- Body of a wooden duck, 54 mm high, that stands on a music box. It joins the legs to the neck and should look plump and alert.
- Datum: midway between the legs at sole level, x forward, z up.
- Legs: two upright 2.9 mm dowels at x = 0, y = ±5.7, with their tops at z = 19, glued in.
- Neck: an upright 3 mm steel pin at x = 9, y = 0, with its lower end at z = 28.6, glued in.
- The bill's underside crosses the pin at z = 38.3, and the body should meet it there without a visible gap.
- Knocks: 10 N on the head at z = 46.1, and 10 N sideways on the bill, 19 mm ahead of the pin.
- Red-brown wood; 20,000 a year; no carving.

An egg looks plump, and a lathe makes it without carving. This one is 32.5 mm long and 19.5 mm across, turned from beech dowel with the grain along it, and stained.

Its long axis leans 33 degrees from upright, with the centre at x = 2, z = 23.8. That lifts the breast under the neck: the surface crosses the pin at z = 38.2, just under the bill.

All three holes are upright, so they are parallel and one jig angle serves them. The leg holes are 3 mm wide and run 6.7 mm into the wood. The neck hole is 3.1 mm wide and 9.6 mm deep. It ends well above the legs.

A push on the bill twists the pin with 10 x 19 = 190 N mm. Over the pin's glued surface, that is about 1.4 MPa, which epoxy on bare wood can take.

The model, in CadQuery:

```python
"""Duck body."""

import cadquery as cq

GLUE_PLAY = 0.1
LEG_IN_DISC = 3
NECK_IN_HEAD = 2.5


class Duck:
    """A bird faces +x and stands on z = 0, with its legs on the y axis."""
    dowel_d, leg_y, leg_l = 3, 5.7, 22
    body_d, body_l, lean, body_x, body_z = 19.5, 32.5, 33, 2, 23.8
    neck_x, neck_d, neck_l = 9, 3, 20  # a steel pin: a push on the bill would twist a wooden one off
    head_z = 46.1


SIDES = (1, -1)


def leg_dowels(bird):
    return (
        cq.Workplane("XY", origin=(0, 0, -LEG_IN_DISC))
        .pushPoints([(0, side * bird.leg_y) for side in SIDES])
        .circle(bird.dowel_d / 2)
        .extrude(bird.leg_l)
    )


def neck_pin(bird):
    return (
        cq.Workplane("XY", origin=(bird.neck_x, 0, bird.head_z + NECK_IN_HEAD - bird.neck_l))
        .circle((bird.neck_d + GLUE_PLAY) / 2)
        .extrude(bird.neck_l)
    )


def in_body(bird, tool):
    """Bring a tool from the standing bird into the body's own frame."""
    return (
        tool.translate((-bird.body_x, 0, -bird.body_z))
        .rotate((0, 0, 0), (0, 1, 0), 90 - bird.lean)
    )


def egg_section(d, length):
    """Half of an egg that is turned about x."""
    return (
        cq.Workplane("XY")
        .moveTo(length / 2, 0)
        .ellipseArc(length / 2, d / 2, 0, 180)
        .close()
    )


bird = Duck

body = (
    egg_section(bird.body_d, bird.body_l)
    .revolve(360, (0, 0, 0), (1, 0, 0))
    .cut(in_body(bird, leg_dowels(bird)))
    .cut(in_body(bird, neck_pin(bird)))
)

result = body
```
